This is the black outer wall of a robot's head. Heights are above the fan deck; angles are from the face.

1. It screws to the deck's M4 threads on a 185 mm radius at ±25, ±85 and ±140 degrees. Equipment fills the deck out to 178 mm.
2. Below, it plugs 8 mm into a band of 197 mm inner and 200 mm outer radius.
3. A white cover sits inside with a 1 mm gap. The rim must follow it: about 45 mm high at the chin, 163 beside the face, 200 at the rear.
4. Ultrasonic pairs (16 mm, 24 mm apart) at ±13, ±37 and ±66 degrees, and one 16 mm sensor at 0, all 24 mm up.
5. At the rear: stop button, 22 mm hole, 100 mm up; two 19 mm switches at −155 degrees, 100 and 140 up; M4 cover screws at ±150 degrees, 181 up.
6. Ledges bonded inside pass on a 200 N lean.
7. 150 a year; no large injection moulds.

At 150 a year and over 400 mm across, vacuum forming is the way to make this wall. It is ABS, 3 mm thick once formed, and is made upside down over a tool whose base follows the rim. The closed end and the wall come to 0.305 m² over a footprint of 0.139 m², so the sheet thins 2.2 times on average. It must start at about 7 mm, and be blown into a bubble first so that it thins evenly.

The wall flares outward by 0.08, or 4.6 degrees, which frees it from the tool without further draft. At the bottom it steps in to 195.5 mm radius, so that it enters the band, and then turns inward as a flange. The flange is cut open to 179 mm radius, clear of the equipment, and its six screws are hidden inside.

A free edge that climbs 150 mm would be floppy, so the rim is rolled outward, with a 6.5 mm radius inside. The lip stiffens the edge and gives the cover's gap a soft border.

Holes are drilled after forming, with small allowances: 16.5 mm for the ultrasonic cans, 22.5 for the stop button and 19.5 for the switches. The two cover screws sit at the back, out of sight from the face.

The model, in CadQuery:

```python
"""Head shell. z = 765 is the fan deck's upper face; angles run from the face toward +x."""

import math
import cadquery as cq

SIDES = (1, -1)  # the robot faces -y, so its left side is +x
CLEAR = {2: 2.4, 3: 3.4, 4: 4.5, 5: 5.5, 6: 6.6}  # clearance holes for screws
WALL = 3
HEAD_Z = 773
HEAD_FLOOR = 765
HEAD_R, HEAD_FLARE = 200, 0.08
HEAD = [(0, HEAD_FLOOR, 0), (195.5, HEAD_FLOOR, 5), (196, HEAD_Z, 2), (HEAD_R, HEAD_Z + 4.5, 6), (HEAD_R + 200 * HEAD_FLARE, HEAD_Z + 204.5, 0)]
HEAD_FLANGE_R = 179
HEAD_SCREW_R, HEAD_SCREW_ANGLES = 185, (25, 85, 140, -140, -85, -25)
RIM = [(-260, 798, 0), (-166, 815, 12), (-65, 928, 12), (14, 925, 40), (56, 965, 25), (260, 965, 0)]
RIM_LIP, RIM_ROLL = 2.5, 6.5
SONAR_PITCH = 24
SONAR_HOLE_D = 16.5
PRESENCE_D = 16
HEAD_SONARS = (HEAD, 789, (-66, -37, -13, 13, 37, 66))
STOP_Z, STOP_HOLE_D, SWITCH_ANGLE, SWITCH_HOLE_D = 865, 22.5, -155, 19.5  # 22 mm panel hole of IEC 60947-5-1
RESET_Z = 905  # above the main switch
LUG_ANGLES = (150, -150)
LUG_SCREW_Z = 946


def shifted(line, by):
    """A line of corners moved to its left, with its corner radii about the same centres."""
    ways = [(cq.Vector(*b[:2]) - cq.Vector(*a[:2])).normalized() for a, b in zip(line, line[1:])]
    moved = []
    for (u, v, r), before, after in zip(line, ways[:1] + ways, ways + ways[-1:]):
        step = cq.Vector(-before.y - after.y, before.x + after.x) * (by / (1 + before.dot(after)))
        moved.append((u + step.x, v + step.y, r and r - by * math.copysign(1, before.cross(after).z)))
    return moved


def rounded(workplane, corners):
    """A closed outline through corners (u, v, radius), the first of them sharp."""
    outline = workplane.moveTo(*corners[0][:2])
    for before, (u, v, r), after in zip(corners, corners[1:], corners[2:] + corners[:1]):
        if not r:
            outline = outline.lineTo(u, v)
            continue
        at = cq.Vector(u, v)
        a, b = (cq.Vector(*before[:2]) - at).normalized(), (cq.Vector(*after[:2]) - at).normalized()
        half = a.getAngle(b) / 2
        start, end = at + a * (r / math.tan(half)), at + b * (r / math.tan(half))
        middle = at + (a + b).normalized() * (r / math.sin(half) - r)
        outline = outline.lineTo(start.x, start.y).threePointArc((middle.x, middle.y), (end.x, end.y))
    return outline.close()


def turned(profile):
    """A turned piece, from the corners (radius, z, corner radius) of its side."""
    return rounded(cq.Workplane("XZ"), [*profile, (0, profile[-1][1], 0)]).revolve(360, (0, 0), (0, 1))


def inner(profile, wall=WALL):
    """The inner face of a shell, its open end cut level."""
    line = shifted(profile, wall)
    for end, next_in in ((0, 1), (-1, -2)):
        if profile[end][0]:
            (r, z, _), (r1, z1, _) = line[end], line[next_in]
            line[end] = (r + (r1 - r) * (profile[end][1] - z) / (z1 - z), profile[end][1], 0)
    return line


def on_shell(profile, angle, z):
    """The place that touches a shell at that angle and height: x level, y upward, z outward."""
    (r0, z0, _), (r1, z1, _) = next((a, b) for a, b in zip(profile, profile[1:]) if a[1] <= z < b[1])
    slope = (r1 - r0) / (z1 - z0)
    touching = cq.Plane((0, -r0 - slope * (z - z0), z), (1, 0, 0), (0, -1, -slope))
    return cq.Location((0, 0, 0), (0, 0, 1), angle) * cq.Location(touching)


def polar(radius, angle):
    return radius * math.sin(math.radians(angle)), -radius * math.cos(math.radians(angle))


def height_on(line, y):
    (y0, z0, _), (y1, z1, _) = next((a, b) for a, b in zip(line, line[1:]) if a[0] <= y < b[0])
    return z0 + (z1 - z0) * (y - y0) / (y1 - y0)


def under(line, down_to=700, half=270):
    """All that lies under a side line of the head."""
    corners = [*line, (line[-1][0], down_to, 0), (line[0][0], down_to, 0)]
    return rounded(cq.Workplane("YZ", origin=(-half, 0, 0)), corners).extrude(2 * half)


def plan_outline(line, beyond, stations):
    """Arcs, seen from above, that follow the flaring head at the height of a side line."""

    def radius(y):
        return HEAD_R + HEAD_FLARE * (height_on(line, y) - HEAD[3][1]) + beyond

    front, rear = -radius(-HEAD_R), radius(HEAD_R)
    ends = [front, *stations, rear]
    between = [y for a, b in zip(ends, ends[1:]) for y in (a, (a + b) / 2)][1:]
    half = [(0, front), *[(math.sqrt(radius(y) ** 2 - y * y), y) for y in between], (0, rear)]
    outline = cq.Workplane("XY").moveTo(*half[0])
    for middle, end in zip(half[1::2], half[2::2]):
        outline = outline.threePointArc(middle, end)
    return outline.mirrorY()


def rim_outline():
    return plan_outline(RIM, RIM_LIP, (-166, -116, -65, 12, 60))


def sonar_places(sonars):
    profile, z, angles = sonars
    return [on_shell(profile, angle, z) for angle in angles]


def sonar_holes(sonars):
    return [place * cq.Location((side * SONAR_PITCH / 2, 0, 0)) for place in sonar_places(sonars) for side in SIDES]


def bores(places, diameter, depth=4 * WALL):
    """Cutters for holes, each centred on its place."""
    return cq.Workplane("XY").pushPoints(places).cylinder(depth, diameter / 2)


HEAD_SCREWS = [polar(HEAD_SCREW_R, angle) for angle in HEAD_SCREW_ANGLES]
PRESENCE_AT = on_shell(HEAD, 0, HEAD_SONARS[1])
STOP_AT, SWITCH_AT, RESET_AT = on_shell(HEAD, 180, STOP_Z), on_shell(HEAD, SWITCH_ANGLE, STOP_Z), on_shell(HEAD, SWITCH_ANGLE, RESET_Z)
LUG_SCREWS = [on_shell(HEAD, angle, LUG_SCREW_Z) for angle in LUG_ANGLES]


def rim_edges(part, side):
    """The upper edges of the head's flaring wall: side 0 is its inner face, 1 its outer."""
    walls = part.faces("%CONE").filter(lambda face: face.BoundingBox().zlen > 100)
    wall = walls.sort(lambda face: face.BoundingBox().ymax)[side]
    return wall.edges().filter(lambda edge: edge.BoundingBox().zmin > HEAD_SONARS[1])


head = (
    cq.Workplane("XY")
    .circle(HEAD_R + 40)
    .extrude(1000)
    .cut(under(shifted(RIM, -WALL), -1))  # leaves the rolled lip
    .union(turned(HEAD))
    .cut(turned(inner(HEAD)))
    .intersect(under(RIM))
)
for side, radius in ((0, RIM_ROLL), (1, RIM_ROLL - WALL)):
    head = rim_edges(head, side).fillet(radius)
head = (
    head.intersect(rim_outline().extrude(1000))
    .cut(bores([(0, 0, HEAD_FLOOR)], 2 * HEAD_FLANGE_R))
    .cut(bores([(*at, HEAD_FLOOR) for at in HEAD_SCREWS], CLEAR[4]))
    .cut(bores(sonar_holes(HEAD_SONARS), SONAR_HOLE_D))
    .cut(bores([PRESENCE_AT], PRESENCE_D))
    .cut(bores([STOP_AT], STOP_HOLE_D))
    .cut(bores([SWITCH_AT, RESET_AT], SWITCH_HOLE_D))
    .cut(bores(LUG_SCREWS, CLEAR[4]))
)

result = head
```
